A servo motor hangs on its machine by this piece, which also holds the front bearing and the shaft seal. Positions are from the mounting face and the shaft axis, seen from the front, y up.

- Machine: 80 j6 register, at most 3 mm deep; four M6 screws on a 100 mm circle, on the diagonals.
- Seal: 52 × 7 mm, front face 0.8 behind the datum.
- Bearing: 47 × 14 mm, rear face 25.4 behind. It takes 665 N radially and 240 N forward, and must stay put at 100 °C.
- Housing: face 10 behind, bore 79 H7, sealed to IP66. M5 cap screws, 8.5 mm heads, from the front at (−24.5, 39.7) and its quarter turns, heads sunk below the face. A 3 mm dowel stands out 5 mm at (−17, −41.5).
- Windings begin 28.5 behind.
- Outline within 105 mm square.
- Quantity: 12,000 a year.

The piece is a plate with a pilot, a hub and a spigot, which suits die casting in A380. Pilot, bearing seat and spigot are then turned, because they set the shaft's position.

The bearing seat is 46.98 mm, 0.02 tight when cold. Aluminium outgrows steel by more than that at 100 °C, so the groove in front of the bearing has a 15° bevel. A bevelled ring springs out along it and keeps the bearing against its rear shoulder. The hub ends 27.7 mm back, 0.8 short of the windings.

A ring-shaped pocket between seal seat and pilot leaves a 3.5 mm web in place of a thick lump that would cast porous. Four ribs on the diagonals bridge it.

The screw heads need 9.5 mm counterbores, which would come within 0.25 mm of the flange's straight side. A 2.8 mm bump beside each one brings that wall to 3 mm. The spigot has an O-ring groove 1.15 deep for 1.5 mm cord. The dowel hole is 3.2 mm, since the spigot does the centring.

The model, in CadQuery:

```python
"""Front flange."""

import math
import cadquery as cq

HALF = 44.7
FLANGE_T = 10
STOCK, OUTER_DRAFT, INNER_DRAFT, CAST_R = 0.5, 1.6, 3.2, 1
LEAD_IN = 0.5
NOSE_R = 0.4
DRILL_POINT = 0.3
CLEARANCE = {2.5: 2.9, 3: 3.4, 4: 4.5, 5: 5.5}
BOLT_CIRCLE, BOLT_HOLE, PILOT_D, PILOT_H = 100, 7, 80, 2.8
CORNER_R, BUMP_H, BUMP_TOP, BUMP_FOOT, BUMP_R, BUMP_BLEND = 4, 2.8, 3.2, 6, 4, 2
AXIS_Z = HALF + BUMP_H
FRONT_SCREW, COUNTERBORE_D, COUNTERBORE_H = (-24.5, 39.7), 9.5, 5.5
POCKET_IN, POCKET_OUT, POCKET_FLOOR, RIB_W, RIB_TOP = 29.2, 36.4, -6.5, 6, 1.3
RELIEF_OUT, RELIEF_FLOOR, CORE_OUT, CORE_OUT_D, CORE_OUT_H = 42.3, -8, (-39.8, 24.3), 5, 6  # cored under the housing
SEAL_D = 52
SEAL_FLOOR = -7.8
FRONT_BEARING, FRONT_BEARING_Z, FRONT_SEAT_TIGHT = (20, 28.6, 47, 14), -25.4, 0.02  # sealed 6204 C3 of 12.8 kN, 20,000 h under both shaft loads at 3,000 rpm: bore, inner ring, outside, width
BORE_CLIP_T = 1.75
BORE_CLIP_GROOVE = 50.4
BORE_CLIP_BEVEL = 15
BORE_CLIP_CLEAR = 0.3
FRONT_HUB_D, FRONT_HUB_END, FRONT_HUB_HOLE = 54.2, -27.7, 40
FRONT_BORE = 79
SPIGOT_L = 6.5
SPIGOT_WALL = 4.2
SPIGOT_PLAY = 0.01
ORING_DEPTH = 1.15
ORING_W = 2
ORING_AT = 3.2
DOWEL_L = 12
DOWEL_LOOSE = 3.2
FRONT_DOWEL = (-17, -41.5)
FRONT_DOWEL_IN = 7


def turned(point, degrees):
    """A point, or a corner with its radius, turned about the axis."""
    c, s = math.cos(math.radians(degrees)), math.sin(math.radians(degrees))
    return (point[0] * c - point[1] * s, point[0] * s + point[1] * c, *point[2:])


def pinwheel(points):
    return [turned(p, a) for a in (0, 90, 180, 270) for p in points]


def mirrored(points):
    return [(-x, *rest) for x, *rest in points[::-1]]


def lean(depth, degrees):
    return abs(depth) * math.tan(math.radians(degrees))


def inset(corners, by):
    """An anticlockwise list of corners (x, y, radius) with every side moved inward."""
    moved = []
    for before, (x, y, r), after in zip(corners[-1:] + corners, corners, corners[1:] + corners[:1]):
        a = cq.Vector(x - before[0], y - before[1]).normalized()
        b = cq.Vector(after[0] - x, after[1] - y).normalized()
        shift = cq.Vector(-a.y - b.y, a.x + b.x) * (by / (1 + a.dot(b)))
        moved.append((x + shift.x, y + shift.y, r and max(r - math.copysign(1, a.cross(b).z) * by, NOSE_R)))
    return moved


def bends(corners):
    """For each corner (x, y) or (x, y, radius): its point, or the start, middle and end of its arc."""
    found = []
    for before, (x, y, *r), after in zip(corners[-1:] + corners, corners, corners[1:] + corners[:1]):
        tip, r = cq.Vector(x, y), sum(r)
        a, b = (cq.Vector(*before[:2]) - tip).normalized(), (cq.Vector(*after[:2]) - tip).normalized()
        half = a.getAngle(b) / 2
        found.append((tip + a * (r / math.tan(half)), tip + (a + b).normalized() * (r / math.sin(half) - r), tip + b * (r / math.tan(half))) if r else (tip,))
    return found


def outline(corners, plane="XY", offset=0):
    """The closed wire through a list of corners, on a plane moved along its normal."""
    found = bends(corners)
    wire = cq.Workplane(plane).workplane(offset=offset).moveTo(found[0][0].x, found[0][0].y)
    for i, bend in enumerate(found):
        if i > 0:
            wire = wire.lineTo(bend[0].x, bend[0].y)
        if len(bend) == 3:
            wire = wire.threePointArc(bend[1], bend[2])
    return wire.close()


def half_section(corners):
    """Corners (radius, z), revolved about Z."""
    return outline(corners, "XZ").revolve(360, (0, 0, 0), (0, 1, 0))


def oblong(x0, x1, y0, y1, r=0):
    return [(x0, y0, r), (x1, y0, r), (x1, y1, r), (x0, y1, r)]


def drafted(corners, z0, z1, degrees):
    """The two ends of a loft that narrows from z0 to z1."""
    return [outline(corners, offset=z0).val(), outline(inset(corners, lean(z1 - z0, degrees)), offset=z1).val()]


def clocking_hole(depth):
    """Drilled upward, to slip over a dowel."""
    return half_section([(0, 0), (DOWEL_LOOSE / 2, 0), (DOWEL_LOOSE / 2, depth + 0.5), (0, depth + 0.5 + DRILL_POINT * DOWEL_LOOSE)])


BUMP = [(FRONT_SCREW[0] + BUMP_FOOT, HALF, BUMP_BLEND), (FRONT_SCREW[0] + BUMP_TOP, AXIS_Z, BUMP_R), (FRONT_SCREW[0] - BUMP_TOP, AXIS_Z, BUMP_R), (FRONT_SCREW[0] - BUMP_FOOT, HALF, BUMP_BLEND)]
FLANGE = pinwheel(BUMP + [(-HALF, HALF, CORNER_R)])
BOLT_HOLES = pinwheel([turned((BOLT_CIRCLE / 2, 0), 45)])
FRONT_SCREWS = pinwheel([FRONT_SCREW])
OUTSIDE = 65  # a radius beyond every corner


def spigot(bore, face, way):
    """A spigot's turned outline, from its tip to the rim of the face that it stands on."""
    r, tip = (bore - SPIGOT_PLAY) / 2, face + way * SPIGOT_L
    return [(r - SPIGOT_WALL - 1, tip), (r - LEAD_IN, tip), (r, tip - way * LEAD_IN), (r, face, NOSE_R), (OUTSIDE, face)]


def oring_groove(bore, face, way):
    return oblong(bore / 2 - ORING_DEPTH, bore / 2 + 1, face + way * (ORING_AT - ORING_W / 2), face + way * (ORING_AT + ORING_W / 2))


def cast_spigot(bore, face, web, way):
    """The same spigot as cast, from the web inside it to the face outside."""
    r, tip = bore / 2, face + way * (SPIGOT_L + STOCK)
    return [(r - SPIGOT_WALL - lean(SPIGOT_L, 4.5), web, CAST_R), (r - SPIGOT_WALL, tip, CAST_R), (r + 0.3, tip), (r + 0.6, face + way * STOCK, CAST_R)]


def ribs(r0, r1, width, floor, top):
    """Four drafted ribs on the diagonals, with round roots and crests."""
    foot, crest = width / 2, width / 2 - lean(top - floor, INNER_DRAFT + 2)
    side = [(foot + 2, floor - 0.5), (foot + 2, floor - 0.05), (foot, floor - 0.05, CAST_R), (crest, top, 0.6)]
    rib = outline(side + mirrored(side), "YZ", r0).extrude(r1 - r0)
    return [rib.rotate((0, 0, 0), (0, 0, 1), angle) for angle in range(45, 360, 90)]


FLANGE_FACE = [(SEAL_D / 2 - 1, PILOT_H), (PILOT_D / 2 - LEAD_IN, PILOT_H), (PILOT_D / 2, PILOT_H - LEAD_IN), (PILOT_D / 2, 0, NOSE_R), (OUTSIDE, 0)]
FRONT_SEAT = (FRONT_BEARING[2] - FRONT_SEAT_TIGHT) / 2
FLANGE_BORE = [(SEAL_D / 2 + LEAD_IN, PILOT_H), (SEAL_D / 2, PILOT_H - 2 * LEAD_IN), (SEAL_D / 2, SEAL_FLOOR, NOSE_R), (FRONT_SEAT + LEAD_IN, SEAL_FLOOR), (FRONT_SEAT, SEAL_FLOOR - LEAD_IN),
               (FRONT_SEAT, FRONT_BEARING_Z, NOSE_R), (FRONT_HUB_HOLE / 2, FRONT_BEARING_Z), (FRONT_HUB_HOLE / 2, FRONT_HUB_END - 1)]
CLIP_Z = FRONT_BEARING_Z + FRONT_BEARING[3]
BEVEL_FROM = FRONT_BEARING[2] / 2 - 0.5
CLIP_GROOVE = [(BEVEL_FROM, CLIP_Z - BORE_CLIP_CLEAR), (BORE_CLIP_GROOVE / 2, CLIP_Z - BORE_CLIP_CLEAR),
               (BORE_CLIP_GROOVE / 2, CLIP_Z + BORE_CLIP_T - lean(BORE_CLIP_GROOVE / 2 - BEVEL_FROM, BORE_CLIP_BEVEL)), (BEVEL_FROM, CLIP_Z + BORE_CLIP_T)]


def flange_casting():
    top, seat, seal, hub = PILOT_H + STOCK, FRONT_BEARING[2] / 2, SEAL_D / 2, FRONT_HUB_D / 2
    pocket_draft = lean(top - POCKET_FLOOR, INNER_DRAFT)
    plate = cq.Solid.makeLoft(drafted(inset(FLANGE, -lean(STOCK, OUTER_DRAFT)), STOCK, -FLANGE_T - STOCK, OUTER_DRAFT), True)
    casting = (
        cq.Workplane(obj=plate)
        .cut(cq.Workplane("XY").circle(RELIEF_OUT + 0.3).extrude(FLANGE_T + 2 * STOCK, both=True))
        .union(half_section([
            (PILOT_D / 2 + 3, STOCK), (PILOT_D / 2 + 0.55, STOCK, CAST_R), (PILOT_D / 2 + 0.4, top),
            (POCKET_OUT, top, CAST_R), (POCKET_OUT - pocket_draft, POCKET_FLOOR, 1.5), (POCKET_IN + pocket_draft, POCKET_FLOOR, 1.5), (POCKET_IN, top, CAST_R),
            (seal - 0.3, top), (seal - 0.8, SEAL_FLOOR + STOCK, CAST_R), (seat - 0.25, SEAL_FLOOR + STOCK), (seat - 0.95, FRONT_BEARING_Z + STOCK, CAST_R),
            (FRONT_HUB_HOLE / 2 - 0.3, FRONT_BEARING_Z + STOCK), (FRONT_HUB_HOLE / 2 - 0.6, FRONT_HUB_END),
            (hub, FRONT_HUB_END, CAST_R), (hub + lean(FRONT_HUB_END + FLANGE_T, INNER_DRAFT), -FLANGE_T, 1.5),
            *cast_spigot(FRONT_BORE, -FLANGE_T, -FLANGE_T, -1)[:-1], (FRONT_BORE / 2 + 0.85, RELIEF_FLOOR, 0.6), (RELIEF_OUT - 0.3, RELIEF_FLOOR, 0.6), (RELIEF_OUT, -FLANGE_T - STOCK),
            (PILOT_D / 2 + 3, -FLANGE_T - STOCK)]))
    )
    for rib in ribs(POCKET_IN - 1, POCKET_OUT + 1, RIB_W, POCKET_FLOOR, RIB_TOP):
        casting = casting.union(rib)
    core_out = half_section([(0, 0), (CORE_OUT_D / 2, 0), (CORE_OUT_D / 2 - lean(CORE_OUT_H, 4.5), CORE_OUT_H, CAST_R), (0, CORE_OUT_H)])
    for x, y in pinwheel([CORE_OUT]):
        casting = casting.cut(core_out.translate((x, y, -FLANGE_T - STOCK)))
    return casting


rear = spigot(FRONT_BORE, -FLANGE_T, -1)
flange = (
    flange_casting()
    .cut(half_section(FLANGE_FACE + [(OUTSIDE, 10), (FLANGE_FACE[0][0], 10)]))
    .cut(half_section(FLANGE_BORE + [(0, FLANGE_BORE[-1][1]), (0, PILOT_H)]))
    .cut(half_section(CLIP_GROOVE))
    .cut(half_section(rear + [(OUTSIDE, FRONT_HUB_END), (rear[0][0], FRONT_HUB_END)]))
    .cut(half_section(oring_groove(FRONT_BORE, -FLANGE_T, -1)))
    .pushPoints(BOLT_HOLES)
    .hole(BOLT_HOLE)
    .pushPoints(FRONT_SCREWS)
    .cboreHole(CLEARANCE[5], COUNTERBORE_D, COUNTERBORE_H)
    .cut(clocking_hole(DOWEL_L - FRONT_DOWEL_IN).translate((*FRONT_DOWEL, -FLANGE_T)))
)

result = flange
```
